- Needed: 200 a year, one for the balancing cylinder of each robot arm.
- It slides in a ground 63 mm bore, with oil on the rod side and air on the other. Oil reaches 277 bar, and the pull on the rod 58 kN.
- The rod ends in a 36 mm shoulder, then a plain 27 mm spigot 14 mm long that carries its own O-ring, then an M24 x 2 stud that ends 48 mm from the shoulder.
- The joint is tightened to 300 N m; the piston must offer a grip for this from the air side.
- The bore seal is a slipper ring 63 x 52 x 4.2 mm. Guide strip is 5.6 mm wide and 1.5 mm thick.
- Metal must never rub on the bore.

The piston has to guide, seal and pull, all concentric with the rod, so it is turned from ductile iron. Its body is 62.6 mm across and 40 mm long. The guide strips lie in 60 mm grooves and stand out to 63 mm, so the iron stays 0.2 mm clear of the bore. Their grooves are 26.4 mm apart, centre to centre, with the seal between them.

A 42 mm nose adds 10 mm toward the rod. It makes room for a plain 27 mm bore, which centres the piston on the spigot and gives the O-ring its sealing face, ahead of 35 mm of M24 x 2 thread. About 30 mm of thread engages, and 58 kN brings roughly 34 MPa of shear in the iron.

Four 8 mm holes, 10 mm deep on a 42 mm circle, take a pin spanner. They are in the air-side face and stay outside the sealed path.

CAD program (CadQuery, mm):

```python
"""Piston."""

import cadquery as cq

BARREL_BORE = 63
ROD_THREAD = 24
PISTON_L = 40
PISTON_D = BARREL_BORE - 0.4
EDGE = 1
NOSE_D = 42
NOSE_L = 10
ROD_SPIGOT_D = 27
ROD_SPIGOT_L = 14
PISTON_END = PISTON_L + NOSE_L
PISTON_THREAD = PISTON_END - ROD_SPIGOT_L - 1
PISTON_GROOVE, BAND_GROOVES = (52, 17.9, 22.1), [(60, 4, 9.6), (60, 30.4, 36)]  # ISO 7425-1 for the seal; for guide strip 5.6 x 1.5
PISTON = [
    (ROD_THREAD / 2, 0),
    (PISTON_D / 2 - EDGE, 0),
    (PISTON_D / 2, EDGE),
    (PISTON_D / 2, PISTON_L - EDGE),
    (PISTON_D / 2 - EDGE, PISTON_L),
    (NOSE_D / 2, PISTON_L),
    (NOSE_D / 2, PISTON_END - 1),
    (NOSE_D / 2 - 1, PISTON_END),
    (ROD_SPIGOT_D / 2 + 0.7, PISTON_END),
    (ROD_SPIGOT_D / 2, PISTON_END - 2),
    (ROD_SPIGOT_D / 2, PISTON_THREAD),
    (ROD_THREAD / 2, PISTON_THREAD),
]

part = cq.Workplane("XZ").polyline(PISTON).close().revolve(360, (0, 0), (0, 1))

for d, z0, z1 in [PISTON_GROOVE, *BAND_GROOVES]:
    groove = cq.Workplane("XY", origin=(0, 0, z0)).circle(d).circle(d / 2).extrude(z1 - z0)
    part = part.cut(groove)

# in the piston's air side
spanner_holes = cq.Workplane("XY").polarArray(42 / 2, 0, 360, 4).circle(8 / 2).extrude(10)

result = part.cut(spanner_holes)
```
